- Job: close the service opening in the guard around a warehouse truck's drive wheel. Fitters take it off to reach the wheel nuts.
- The opening is a round hole, 124 mm across, in a flat upright sheet 3 mm thick. The flat is 176 mm wide, centred on the hole.
- Two M5 threads are ready in that sheet, level with the hole's centre and 73 mm to each side.
- Safety scanners stand in front of the sheet, from 120 mm either side of the centre.
- It only has to keep fingers and dirt out; it carries no load.
- Dry indoor use, 300 a year.

A cover without load can be the simplest part there is: a flat blank of 2 mm DC01, laser-cut and powder-coated, with no folds.

It measures 166 x 140. In height it overlaps the 124 opening by 8 at top and bottom. Its width follows from the screws: the holes lie 73 from the centre and 10 from the edge, which gives 83 each side. That stays on the guard's flat, which ends at 88, and well clear of the scanners at 120.

The two holes are 5.5, for M5. Between each of them and the opening's edge about 8 of sheet lies on the guard. The corners are rounded to 20, so a hand that lifts the hatch out of the narrow bay meets no sharp point.

CAD program (build123d, mm):

```python
"""Wheel hatch. x runs across the truck, y up from the ground; the opening's centre lies at x = 0, y = 115, the height of the wheel's axle."""

from build123d import *

SIDES = (-1, 1)
WHEEL_D = 230
SHEET = 2
CUT = Mode.SUBTRACT
ON_FLOOR = (Align.CENTER, Align.CENTER, Align.MIN)


def two(dx, dy, at=(0, 0)):
    return [(at[0] + s * dx / 2, at[1] + s * dy / 2) for s in SIDES]


def outline(points, plane=Plane.XY):
    """A closed sketch; a third number rounds that corner."""
    with BuildSketch(plane, mode=Mode.PRIVATE) as sketch:
        turn = sum(a[0] * b[1] - a[1] * b[0] for a, b in zip(points, points[1:] + points[:1]))
        Polygon(*[p[:2] for p in (points if turn > 0 else points[::-1])], align=None)
        for x, y, r in (p for p in points if len(p) == 3):
            fillet(sketch.vertices().sort_by_distance((x, y, 0))[0], r)
    return sketch.sketch


def block(x0, x1, y0, y1, z0, z1, r=0, mode=Mode.ADD):
    corners = [(x, y, r) if r else (x, y) for x, y in ((x0, y0), (x1, y0), (x1, y1), (x0, y1))]
    extrude(outline(corners, Plane.XY.offset(z0)), z1 - z0, mode=mode)


def rod(d, z0, z1, spots=((0, 0),), plane=Plane.XY, mode=Mode.ADD):
    with Locations(*[plane.location * Pos(x, y, z0) for x, y in spots]):
        Cylinder(d / 2, z1 - z0, align=ON_FLOOR, mode=mode)


def holes(d, z0, z1, spots=((0, 0),), plane=Plane.XY):
    rod(d, z0, z1, spots, plane, CUT)


HATCH_SCREWS = two(146, 0, (0, WHEEL_D / 2))

with BuildPart() as hatch:
    block(-83, 83, WHEEL_D / 2 - 70, WHEEL_D / 2 + 70, 0, SHEET, r=20)
    holes(5.5, 0, SHEET, HATCH_SCREWS)

result = hatch.part
```
